In a small unmanned aircraft, a floor separates the open rotor bays from the dry equipment room. It has service holes through which pivot pins are lifted out. Each hole needs a stopper.

- Hole: 20 mm across, through a floor 3 mm thick.
- Below the floor, 30 mm is free down to the pin's head.
- Keeps out spray and dust. Rotor wash presses on it with up to 700 Pa.
- Goes in and comes out by hand, many times, and leaves no loose fasteners.
- Works from -10 to 40 °C.
- Four an aircraft, 240 a year.

The wash pushes with only 700 Pa x 314 mm² = 0.22 N, so friction can hold the stopper. I make it a plain disc of closed-cell foam, which takes up no water and needs no adhesive or screw.

It is 20.8 mm across for the 20 mm hole. The 0.4 mm of squeeze all round seals the edge and grips it. At 5 mm thick it is 2 mm thicker than the floor, so it still fills the hole's full depth if it is pushed in a little askew.

The outline is laser-cut from flat sheet, which needs no tool.

The model, in build123d:

```python
"""Pivot bung: a plain disc. With lead = 0, the hole and slit for a cable are left out."""

from build123d import *

BUNG = (5, 0.4)
SLIT = 0.5


def pierce(d, *points):
    with Locations(*points):
        Circle(d / 2, mode=Mode.SUBTRACT)


def slots(width, height, *points, radius=0):
    with Locations(*points):
        if radius:
            RectangleRounded(width, height, radius, mode=Mode.SUBTRACT)
        else:
            Rectangle(width, height, mode=Mode.SUBTRACT)


PIVOT_WAY = 20
hole = PIVOT_WAY
lead = 0

thick, squeeze = BUNG
with BuildPart() as bung:
    with BuildSketch():
        Circle(hole / 2 + squeeze)
        if lead:
            pierce(lead, (0, 0))
            slots(SLIT, hole, (0, hole / 2))
    extrude(amount=thick)

result = bung.part
```
